Balls of 39.5 to 40.6 mm come down a duct, and this part lets one through at each swing while it holds back the next. Datum: its 2 mm steel pivot pin; y to the rear, z up, x along the pin from the duct's middle.

- The waiting ball's centre is at (-32, -1.5) with the gate closed.
- Duct: front wall at y = -52, with an arched opening below z = -3 through which balls leave; rear wall at y = -9, with a slot 6.4 mm wide. Above, balls arrive through a 42.6 mm bore centred at y = -30.5. Its rear has a notch 9 mm wide, from y = -11.3 to -7.5, up to z = 22.5.
- Cam: shaft at (22.1, -36.0), radius 18.5 mm with the gate closed, at x = 3 to 5.4. It allows 20 degrees of swing.
- A coil spring, 5.5 mm outside, 0.35 mm wire, pushes forward from (8, 6.5) with 0.85 N, 8.5 mm long.
- End faces on the pin: x = -2.75 and 4.95.
- It must survive a ball pushed through by hand.

50,000 a year, indoors.

If one piece carries both fingers, the lower can't open without the upper closing. I mould it in acetal, which runs on the pin without a bush and is springy.

The lower finger touches the waiting ball 55 degrees below the horizontal through its centre. Closing therefore lifts the ball instead of wedging it against the far wall. The upper finger is a 1.6 mm blade that stands in the notch and reaches 21.3 mm above the pivot. When the gate opens, it swings forward under the next ball.

The fingers are 5.2 mm wide, 0.6 mm clear of the slot on each side. Hub and tail extend to x = 4.8, so that the nose covers 1.8 mm of the cam. The tail is bowed to pass round the cam. Tail and lower arm are only 2 mm thick, so they flex aside when someone forces a ball through.

The spring's end coil pushes tightly onto a small tapered blade, so gate and spring go in together.

The model, in FreeCAD:

```python
"""Gate. Its pin runs along z through (6, 119): x and y here are the brief's y and z, and z is the brief's x."""

import math
import FreeCAD as App
import Part
from FreeCAD import Vector

BALL_D = 40
DRAFT = 0.6  # degrees, on the sides that run along the pin
SEAT = (-25, 71.5)  # where a ball that has passed the gate lies until it is shot
HELD = (-26, 117.5)  # the waiting ball's centre
ELEVATION = 20  # degrees by which the shot rises; the cam's shaft is placed from its line
CAM_AT = (-46, 29)  # along and above the shot
RUN = 0.15
GATE_PIN_D = 2
CAM_R = 18.5
GATE_AT = (6, 119)
GATE_FROM = -2.6
GATE_TO = 4.8
TAIL_L, NOSE_R, FINGER_R, GATE_HUB_R = 39.5, 1.5, 1.2, 3.2
TAIL_T, TAIL_BOW, ARM_T = 2, 2, 2  # tail and lower arm spring aside if a ball is pushed through by hand
FILLET = 0.5  # where tail and lower arm leave the hub
LOWER_FINGER_WAY = -55  # from the held ball's centre: so far under it that it lifts the ball and doesn't wedge it
UPPER_FINGER, BLADE_T, KNEE_Z = (-3.7, 139.5), 1.6, 130.5  # a blade in the bore's notch: it holds the next ball so high that those behind can't climb it and jam above the bore
GATE_SPRING_Y = 5.5
GATE_SPRING_Z = 125.5
GATE_SPRING = dict(wire=0.35, outer=5.5)


def sin(angle):
    return math.sin(math.radians(angle))


def cos(angle):
    return math.cos(math.radians(angle))


def polar(radius, angle, centre=(0, 0)):
    return centre[0] + radius * cos(angle), centre[1] + radius * sin(angle)


def way(start, end):
    """Direction from one point to another, from 0 to 360 degrees."""
    return math.degrees(math.atan2(end[1] - start[1], end[0] - start[0])) % 360


def corner(a, b, opposite):
    """Angle between the sides a and b of a triangle."""
    return math.degrees(math.acos((a**2 + b**2 - opposite**2) / (2 * a * b)))


def shot(along, above=0.0):
    """y and z of a place in the plane of the shot."""
    return SEAT[0] - along * cos(ELEVATION) + above * sin(ELEVATION), SEAT[1] + along * sin(ELEVATION) + above * cos(ELEVATION)


CAM_SHAFT = shot(*CAM_AT)
LOWER_FINGER = polar(BALL_D / 2 + FINGER_R, LOWER_FINGER_WAY, HELD)
GATE_SPAN = math.dist(GATE_AT, CAM_SHAFT)
NOSE = polar(TAIL_L, way(GATE_AT, CAM_SHAFT) - corner(TAIL_L, GATE_SPAN, CAM_R + NOSE_R), GATE_AT)


def inset(z):
    """How far the draft has brought the sides in at z; they are widest at z = 0."""
    return abs(z) * math.tan(math.radians(DRAFT))


def joined(curves):
    """A closed wire of corners (one point) and arcs (three points), with lines between them."""
    edges = []
    for before, points in zip(curves[-1:] + curves[:-1], curves):
        if before[-1].distanceToPoint(points[0]) > 1e-6:
            edges.append(Part.makeLine(before[-1], points[0]))
        if len(points) == 3:
            edges.append(Part.Arc(*points).toShape())
    return Part.Wire(edges)


def rounded(arcs, z):
    """A wire of tangent arcs (centre, radius, first angle, last angle) and the lines between them, counterclockwise."""
    curves = []
    for centre, radius, first, last in arcs:
        r = radius - math.copysign(inset(z), last - first)  # hollow arcs run clockwise and grow
        curves.append([Vector(*polar(r, angle, centre), z) for angle in (first, (first + last) / 2, last)])
    return joined(curves)


def polygon(corners, z):
    """A wire through corners, counterclockwise. A hollow corner can have a third value, the radius of its fillet."""
    places = [Vector(c[0], c[1], z) for c in corners]
    curves = []
    for c, before, at, after in zip(corners, places[-1:] + places[:-1], places, places[1:] + places[:1]):
        a = (at - before).normalize()
        b = (after - at).normalize()
        point = at + (b - a) * (inset(z) / a.cross(b).z)
        if len(c) == 3:
            r = c[2] + inset(z)
            half_turn = a.getAngle(b) / 2
            reach = r * math.tan(half_turn)
            middle = point + (b - a).normalize() * (r / math.cos(half_turn) - r)
            curves.append([point - a * reach, middle, point + b * reach])
        else:
            curves.append([point])
    return joined(curves)


def drafted(outline, z0, z1):
    """A prism on a list of arcs or of corners, which narrows from z0 to z1."""
    draw = polygon if len(outline[0]) == 2 else rounded
    return Part.makeLoft([draw(outline, z0), draw(outline, z1)], True, True)


def drafted_round(centre, radius, z0, z1):
    return Part.makeCone(radius - inset(z0), radius - inset(z1), z1 - z0, Vector(*centre, z0))


def bore(diameter, mouth, bottom, lead_in=0.3):
    """A cored hole with a lead-in at its mouth."""
    r = diameter / 2
    hole = Part.makeCylinder(r, mouth - bottom, Vector(*GATE_AT, bottom))
    return hole.fuse(Part.makeCone(r, r + lead_in, lead_in, Vector(*GATE_AT, mouth - lead_in)))


def gate_outline(arm):
    """The hub with its tail, which bows round the cam, and with or without its lower arm."""
    y, z = GATE_AT
    bow = Part.Circle(Vector(y + TAIL_T, z, 0), Vector(y - TAIL_BOW, z - TAIL_L / 2, 0), Vector(*NOSE, 0))
    centre, radius = (bow.Center.x, bow.Center.y), bow.Radius
    # The fillets' centres, seen from the hub and from the centre of the bow
    reach, span = GATE_HUB_R + FILLET, math.dist(GATE_AT, centre)
    inner = way(GATE_AT, centre) - corner(reach, span, radius - TAIL_T / 2 - FILLET)
    outer = way(GATE_AT, centre) - corner(reach, span, radius + TAIL_T / 2 + FILLET)
    inner_at, outer_at = polar(reach, inner, GATE_AT), polar(reach, outer, GATE_AT)
    inner_end, outer_end, nose_end = way(centre, inner_at), way(centre, outer_at), way(centre, NOSE)

    if arm:
        along = way(GATE_AT, LOWER_FINGER)
        spread = math.degrees(math.asin((ARM_T / 2 + FILLET) / reach))
        hub = [
            (GATE_AT, GATE_HUB_R, inner - 360, along - spread),
            (polar(reach, along - spread, GATE_AT), FILLET, along - spread - 180, along - 270),
            (LOWER_FINGER, ARM_T / 2, along - 90, along + 90),
            (polar(reach, along + spread, GATE_AT), FILLET, along - 90, along + spread - 180),
            (GATE_AT, GATE_HUB_R, along + spread, outer),
        ]
    else:
        hub = [(GATE_AT, GATE_HUB_R, inner - 360, outer)]

    return [
        (NOSE, TAIL_T / 2, nose_end, nose_end + 180),
        (centre, radius - TAIL_T / 2, nose_end, inner_end),
        (inner_at, FILLET, inner_end, inner - 180),
        *hub,
        (outer_at, FILLET, outer - 180, outer_end - 180),
        (centre, radius + TAIL_T / 2, outer_end, nose_end),
    ]


def upper_arm(height):
    """The arm from the hub past the spring to the knee, and the blade on it."""
    y, z = GATE_AT
    knee = (UPPER_FINGER[0], KNEE_Z)
    blade = drafted([(UPPER_FINGER, BLADE_T / 2, 0, 180), (knee, BLADE_T / 2, 180, 360)], 0, height)

    # The arm's upper side meets the blade's side in a fillet, and the arm's outline goes on inside the blade
    side = knee[0] + BLADE_T / 2
    slope = (GATE_SPRING_Z + 2.8 - (KNEE_Z + 1.2)) / (GATE_SPRING_Y - knee[0])
    blade_middle = (KNEE_Z + UPPER_FINGER[1]) / 2
    arm = drafted([(y + 1, z), (GATE_SPRING_Y, GATE_SPRING_Z - 3), (GATE_SPRING_Y, GATE_SPRING_Z + 2.8),
                   (side, KNEE_Z + 1.2 + slope * BLADE_T / 2, BLADE_T / 2), (side, blade_middle), (knee[0], blade_middle),
                   polar(BLADE_T / 2 - 0.1, 245, knee), (y - 3.6, z + 7.5), (y - 2.6, z)], 0, height)
    return arm.fuse(blade).removeSplitter()


top = -GATE_FROM
half = drafted(gate_outline(arm=True), 0, top).multiFuse([
    drafted_round(NOSE, NOSE_R, 0, top),
    drafted_round(LOWER_FINGER, FINGER_R, 0, top),
    upper_arm(top),
]).removeSplitter()
gate = half.fuse(half.mirror(Vector(0, 0, 0), Vector(0, 0, 1)))

# hub and tail are wider, and reach the cam
gate = gate.multiFuse([
    drafted(gate_outline(arm=False), top, GATE_TO),
    drafted_round(NOSE, NOSE_R, top, GATE_TO),
]).removeSplitter()

# A tapered blade, on whose root the spring's end coil is pushed tight
grip = GATE_SPRING["outer"] / 2 - GATE_SPRING["wire"] + 0.04
X = Vector(1, 0, 0)
seat = Part.makeCylinder(grip, 1.3, Vector(GATE_SPRING_Y - 0.5, GATE_SPRING_Z, 0), X)
seat = seat.fuse(Part.makeCone(grip, grip - 1, 1.4, Vector(GATE_SPRING_Y + 0.8, GATE_SPRING_Z, 0), X))
seat = seat.common(Part.makeBox(4, 2 * grip + 2, 1.6, Vector(GATE_SPRING_Y - 1, GATE_SPRING_Z - grip - 1, -0.8)))
gate = gate.fuse(seat)

gate = gate.cut(bore(GATE_PIN_D + RUN, GATE_TO, GATE_FROM))

result = gate.removeSplitter()
Part.show(result)
```
